Needed: 50,000 a year of one side of a split fork. The fork grips a pan servo and carries one end of a camera plate's tilt axis.

Datum: the fork's middle plane (x outward), the pan servo's centre (y back), and a level 14.5 mm above the underside of the mount's base (z).

- Pan servo, shaft down: side face at x 6.1, 22.8 mm long, z −0.5 to 22. Ears 32.1 x 2.2 mm, underside at z 1.3. Torque about the vertical 0.22 N m.
- Opposite side: 3.3 mm pegs at y ±15, z 6.3 reach 1.7 mm past the middle plane. They have 1.6 mm pilots for 2 mm screws.
- Tilt axis: y −23.5, z 25.8. The plate's ear, bored 4.8 mm, spans x 17.5 to 19.8 and turns through 150° under 10 N.
- A servo turning with the plate reaches x 14.6.
- The plate's back sweeps 6.8 mm from the tilt axis.
- At most one side action.

Because the servo is gripped between two sides, this piece must press on it before the sides meet. It stops 0.15 mm short of the middle plane. Two flat jaws bear on the ends of the servo's side, with the wall relieved between them, and a groove holds the ears.

Screws of 2 x 12 mm pass through 2.2 mm holes, their heads seated at x 7. Sockets of 3.4 mm take the pegs and are 0.5 mm deeper than the pegs reach, so the pegs never bottom.

The arm runs from x 15.1 to 17, which leaves 0.5 mm beside the tilting servo. Its 5 mm tip radius stays inside the plate's sweep. The pivot is a moulded 4.5 mm pin on a low thrust boss. Even with the 10 N at its tip, 2.2 mm out, its bending stress is 22/8.9 = 2.5 MPa, so a steel pin would add a part for nothing.

I mould it in black PA6. The servo seat opens at the split and the pin points outward, so the tool needs no side action.

CAD program (build123d, mm):

```python
"""Pin half."""

import math
from build123d import *

DRAFT = 2
SLOPE = math.tan(math.radians(DRAFT))
EDGE_R = 0.4
FIT = 0.1
LEAD_IN = 0.3
EJECTOR_D, MARK_SINK = 4, 0.1
SERVO_L = 22.8
SERVO_W = 12.2
FLANGE_T = 2.2
FLANGE_L = 32.1
M2_CLEAR = 2.2
CRADLE_X, CRADLE_Y, CRADLE_R = 9.5, 17.6, 2.5
POCKET_X, LIP_X, LIP_R, GROOVE_Z = 7.3, 6.8, 0.7, 1.3
GROOVE_PLAY, JAW_L = 0.2, 3
SEAM_X = 0.15  # each half stops this short of the middle, so that the screws clamp the servo
SHELF_X, SHELF_Z, DECK_X, DECK_Z = 13, 7, 12.6, 9.8
ARM_IN, ARM_OUT = 15.1, 17
PIVOT_Y, PIVOT_Z, TIP_R, NECK_R = -23.5, 25.8, 5, 2
KNEE, KNEE_R, TAIL_Z = (-8, 28.7), 4, 9.2
WINDOW, WINDOW_R = [(-12.2, 12.5), (4.6, 12.5), (-7.3, 21.5), (-12.2, 21.5)], 1.2
GUSSET_Y, GUSSET_T, GUSSET_Z = 7.2, 1.4, 4.2
CLAMP_Y, CLAMP_Z, CLAMP_SEAT_D = 15, 6.3, 4
CLAMP_SEAT_X = 7
SPIGOT_D = 3.3
SPIGOT_SOCKET_END = 2.2
BOSS_D, BOSS_H, PIN_D, PIN_END = 7, 0.4, 4.5, 19.6
PIN_ARM_EJECTOR = (-15, 25.5)


def tangent(point, centre, radius, side):
    """Where a line from point touches a circle, on its left (1) or right (-1) as seen from the centre."""
    dx, dy = point[0] - centre[0], point[1] - centre[1]
    angle = math.atan2(dy, dx) + side * math.acos(radius / math.hypot(dx, dy))
    return centre[0] + radius * math.cos(angle), centre[1] + radius * math.sin(angle)


def corners(sketch, *points):
    """The sketch's vertices nearest to the given points."""
    return [sketch.vertices().sort_by_distance((*p, 0))[0] for p in points]


def facing(origin, z_dir, x_dir=(0, 1, 0)):
    return Plane(origin, x_dir, z_dir).location


def yoke_inside():
    """The yoke's inner face as (x, z), from the seam over the deck and up the arm."""
    return [(SEAM_X, DECK_Z - (DECK_X - SEAM_X) * SLOPE), (DECK_X, DECK_Z), (ARM_IN, DECK_Z + ARM_IN - DECK_X), (ARM_IN, PIVOT_Z + 2 * TIP_R)]


def servo_seat():
    """The room for half of the pan servo. Its floor is two flat jaws, which bear on the ends of the case and on the ears."""
    jaw = SERVO_W / 2
    length = SERVO_L + 2 * (FIT + jaw * SLOPE)
    with BuildPart() as seat:
        # Floor window, with round corners
        with BuildSketch(Plane.YZ):
            Rectangle(length, 2 * GROOVE_Z + FLANGE_T)
        extrude(amount=LIP_X, taper=DRAFT)
        fillet(seat.faces().sort_by(Axis.X)[-1].edges().filter_by(Axis.Z), LIP_R)

        # Pocket for the case, relieved between the jaws, and the groove for the ears
        for span, depth in ((length, jaw), (length - 2 * JAW_L, POCKET_X)):
            with BuildSketch(Plane.YZ):
                with Locations((0, GROOVE_Z)):
                    Rectangle(span, 2 * DECK_Z, align=(Align.CENTER, Align.MIN))
            extrude(amount=depth, taper=DRAFT)
        with BuildSketch(Plane.YZ):
            with Locations((0, GROOVE_Z + (FLANGE_T - GROOVE_PLAY) / 2)):
                Rectangle(FLANGE_L + GROOVE_PLAY + SERVO_W * SLOPE, FLANGE_T + GROOVE_PLAY + SERVO_W * SLOPE)
        extrude(amount=jaw, taper=DRAFT)
    return seat.part


def deck_bevel():
    """The wedge that carries the arms' slope on across the deck's rear edge."""
    fall = (KNEE[1] - TAIL_Z) / (CRADLE_Y - KNEE[0])
    with BuildPart() as wedge:
        for x in (0, ARM_IN):
            z = TAIL_Z - (ARM_IN - x) * SLOPE
            with BuildSketch(Plane.YZ.offset(x)):
                Polygon((CRADLE_Y + 2, z - 2 * fall), (CRADLE_Y + 2, z + 6 * fall), (CRADLE_Y - 6, z + 6 * fall), align=None)
        loft(ruled=True)
    return wedge.part


def ejector(plane, at):
    """The shallow round that an ejector pin leaves in a face."""
    with BuildPart() as pin:
        with BuildSketch(plane):
            with Locations(at):
                Circle(EJECTOR_D / 2)
        extrude(amount=MARK_SINK)
    return pin.part


def arm_ejector(at):
    return ejector(Plane.YZ.offset(ARM_IN), at)


def yoke_half():
    """What both halves share, on the +x side: cradle, shelf and windowed arm."""
    pivot, foot = (PIVOT_Y, PIVOT_Z), (ARM_OUT - CRADLE_X) * SLOPE
    neck = (-CRADLE_Y, PIVOT_Z - TIP_R)
    with BuildPart() as half:
        # Side outline, drafted from the seam outward
        with BuildSketch(Plane.YZ) as side:
            with BuildLine():
                Polyline((PIVOT_Y, neck[1]), neck, (-CRADLE_Y, foot), (CRADLE_Y, foot), (CRADLE_Y, TAIL_Z), KNEE, tangent(KNEE, pivot, TIP_R, 1))
                ThreePointArc(tangent(KNEE, pivot, TIP_R, 1), (PIVOT_Y - TIP_R, PIVOT_Z), (PIVOT_Y, neck[1]))
            make_face()
            fillet(corners(side, (-CRADLE_Y, foot), (CRADLE_Y, foot)), CRADLE_R)
            fillet(corners(side, neck), NECK_R)
            fillet(corners(side, KNEE), KNEE_R)
            offset(amount=ARM_OUT * SLOPE, kind=Kind.INTERSECTION)
        extrude(amount=ARM_OUT, taper=DRAFT)
        with BuildSketch(Plane.YZ.offset(ARM_OUT)) as window:
            Polygon(*WINDOW, align=None)
            fillet(window.vertices(), WINDOW_R)
        extrude(amount=-(ARM_OUT - DECK_X), taper=DRAFT, mode=Mode.SUBTRACT)
        fillet(half.faces().sort_by(Axis.X)[-1].edges(), EDGE_R)

        # End section: cradle wall, shelf, 45 degree web and arm
        with BuildSketch(Plane.XZ):
            inside = yoke_inside()
            Polygon((SEAM_X, -1), (CRADLE_X, -1), (CRADLE_X, SHELF_Z - (SHELF_X - CRADLE_X) * SLOPE), (SHELF_X, SHELF_Z),
                    (ARM_OUT + 1, SHELF_Z + ARM_OUT + 1 - SHELF_X), (ARM_OUT + 1, inside[-1][1]), *inside[::-1], align=None)
        extrude(amount=2 * CRADLE_Y, both=True, mode=Mode.INTERSECT)
        wall = half.faces().filter_by(Plane.YZ).filter_by_position(Axis.X, CRADLE_X - FIT, CRADLE_X + FIT)[0]
        fillet(wall.edges().sort_by(Axis.Z)[:-1], EDGE_R)
        add([deck_bevel(), servo_seat()], mode=Mode.SUBTRACT)

        # Gussets under the shelf
        for y in (-GUSSET_Y, GUSSET_Y):
            for x, z in ((CRADLE_X, GUSSET_Z), (SHELF_X, SHELF_Z)):
                with BuildSketch(Plane.YZ.offset(x)):
                    with Locations((y, z)):
                        Rectangle(GUSSET_T - 2 * (x - CRADLE_X) * SLOPE, SHELF_Z + 1 - z, align=(Align.CENTER, Align.MIN))
            loft(ruled=True)
    return half.part


with BuildPart() as half:
    add(yoke_half())
    add(arm_ejector(PIN_ARM_EJECTOR), mode=Mode.SUBTRACT)

    # Thrust boss and pivot pin
    with BuildSketch(Plane.YZ.offset(ARM_OUT)):
        with Locations((PIVOT_Y, PIVOT_Z)):
            Circle(BOSS_D / 2)
    extrude(amount=BOSS_H, taper=DRAFT)
    with BuildSketch(Plane.YZ.offset(ARM_OUT)):
        with Locations((PIVOT_Y, PIVOT_Z)):
            Circle(PIN_D / 2)
    extrude(amount=PIN_END - ARM_OUT)
    chamfer(half.faces().sort_by(Axis.X)[-1].edges(), EDGE_R)

    # Seats of the two clamp screws
    with BuildSketch(Plane.YZ.offset(ARM_IN)):
        with Locations((-CLAMP_Y, CLAMP_Z), (CLAMP_Y, CLAMP_Z)):
            Circle(CLAMP_SEAT_D / 2 + (ARM_IN - CLAMP_SEAT_X) * SLOPE)
    extrude(amount=CLAMP_SEAT_X - ARM_IN, taper=DRAFT, mode=Mode.SUBTRACT)

    # Sockets for the other half's spigots, deeper than these are long
    with Locations(*[facing((SEAM_X, y, CLAMP_Z), (-1, 0, 0)) for y in (-CLAMP_Y, CLAMP_Y)]):
        CounterBoreHole(M2_CLEAR / 2, (SPIGOT_D + FIT) / 2, SPIGOT_SOCKET_END - SEAM_X, CLAMP_SEAT_X)
        CounterSinkHole(M2_CLEAR / 2, (SPIGOT_D + FIT) / 2 + LEAD_IN / 2, CLAMP_SEAT_X, counter_sink_angle=60)

result = half.part
```
